Please design the sliding pin that carries a diver's finger push through the wall of a camera housing to the record key. Ten are needed a year.

Depths count inward from the gland's outer face. The guide bore is 5.1 mm. An O-ring for a 5 mm shaft sits from 6.0 to 8.1 mm, then a washer ends at 9.1 mm. A spring pushes the pin outward with 21 to 26 N, and the washer's inner face must end that travel. The ring goes on over the pin's outer end.

Outside, a push button with an M4 thread 11 mm deep must stand 3 mm off the gland at rest, since it is also the inward stop. Inside, a rubber tip with M4 thread has its face 69.5 mm deep; its thread starts 3 mm behind that face and is 10 mm long. It must adjust both ways and be locked with a nut.

Sea water at 0.6 MPa outside, air inside. The finger gives up to 31 N.

The pin slides wet through a seal, so it is turned from 316 stainless steel, 5 mm across and smooth where the ring runs.

- The outer end is M4 for 10 mm from a shoulder 3 mm outside the gland, which sets the button's travel. The thread is thinner than the shaft and the edge is rounded by 0.2, so the ring passes over it uncut.
- A groove 3.2 mm across and 0.65 wide, just inside the washer, takes a retaining clip. The spring pushes on the clip, and the clip stops on the washer. The groove moves inward from the ring, never under it.
- The inner end has 14 mm of M4 and stops 63.5 mm deep. That is 3 mm short of the bottom of the tip's thread, so the tip can go either way, with room for the nut.

Total length is 76.5 mm. The thread reliefs, 3 mm across, are the weakest sections: 31 / 7.1 = 4.4 MPa.

The part in build123d (millimetres):

```python
"""Record pin. Z = 0 is the gland's outer face and Z points outward, so depths are negative."""

from build123d import *

EDGE = 0.5  # lead-in chamfer
CAM_Z = 26
CAM_L = 170
CAM_KEY_OUT = 2.5
CAM_KEY_TRAVEL = 1
RECORD_Z = 270
RECORD_STROKE = 3
RECORD_PIN = 5
RECORD_GUIDE = 6
RECORD_RING_L = 2.1
RECORD_RING_Z = -RECORD_GUIDE - RECORD_RING_L
RECORD_WASHER_Z = RECORD_RING_Z - 1
CLIP_GROOVE = 3.2
CLIP_T = 0.6
BUTTON_THREAD = 4
BUTTON_THREAD_L = 10
TIP_WALL = 3
TIP_SET = 3
TIP_THREAD_L = 14
TIP_Z = CAM_Z + CAM_L + CAM_KEY_OUT - CAM_KEY_TRAVEL + RECORD_STROKE - RECORD_Z
PIN_END = TIP_Z + TIP_WALL + TIP_SET
PIN_OUTSIDE = [(BUTTON_THREAD - 1, PIN_END), (BUTTON_THREAD, PIN_END + EDGE), (BUTTON_THREAD, PIN_END + TIP_THREAD_L), (RECORD_PIN, PIN_END + TIP_THREAD_L, 0.2),
               (RECORD_PIN, RECORD_STROKE, 0.2), (BUTTON_THREAD, RECORD_STROKE),
               (BUTTON_THREAD, RECORD_STROKE + BUTTON_THREAD_L - EDGE), (BUTTON_THREAD - 1, RECORD_STROKE + BUTTON_THREAD_L)]
PIN_GROOVES = [(CLIP_GROOVE, RECORD_WASHER_Z - CLIP_T - 0.05, RECORD_WASHER_Z), (3, RECORD_STROKE, RECORD_STROKE + 1.3),
               (3, PIN_END + TIP_THREAD_L - 1.3, PIN_END + TIP_THREAD_L)]  # DIN 6799 3.2, and two thread reliefs


def outline(points, plane=Plane.XY):
    """A face through points (u, v) or (u, v, corner radius)."""
    with BuildSketch(plane) as sketch:
        with BuildLine():
            Polyline([p[:2] for p in points], close=True)
        make_face()
        for u, v, r in (p for p in points if len(p) > 2):
            fillet(sketch.vertices().sort_by_distance((u, v, 0))[0], r)
    return sketch.sketch


def half_section(outside, inside=None):
    """The face that a turned piece is revolved from; without an inside it reaches the axis."""
    inside = inside or [(0, outside[0][1]), (0, outside[-1][1])]
    return outline([(d / 2, *rest) for d, *rest in outside + inside[::-1]], Plane.XZ)


def cut_groove(root, start, end, rim):
    revolve(half_section([(max(root, rim), start), (max(root, rim), end)], [(min(root, rim), start), (min(root, rim), end)]), Axis.Z, mode=Mode.SUBTRACT)


with BuildPart() as pin:
    revolve(half_section(PIN_OUTSIDE), Axis.Z)
    for groove in PIN_GROOVES:
        cut_groove(*groove, 2 * RECORD_PIN)

result = pin.part
```
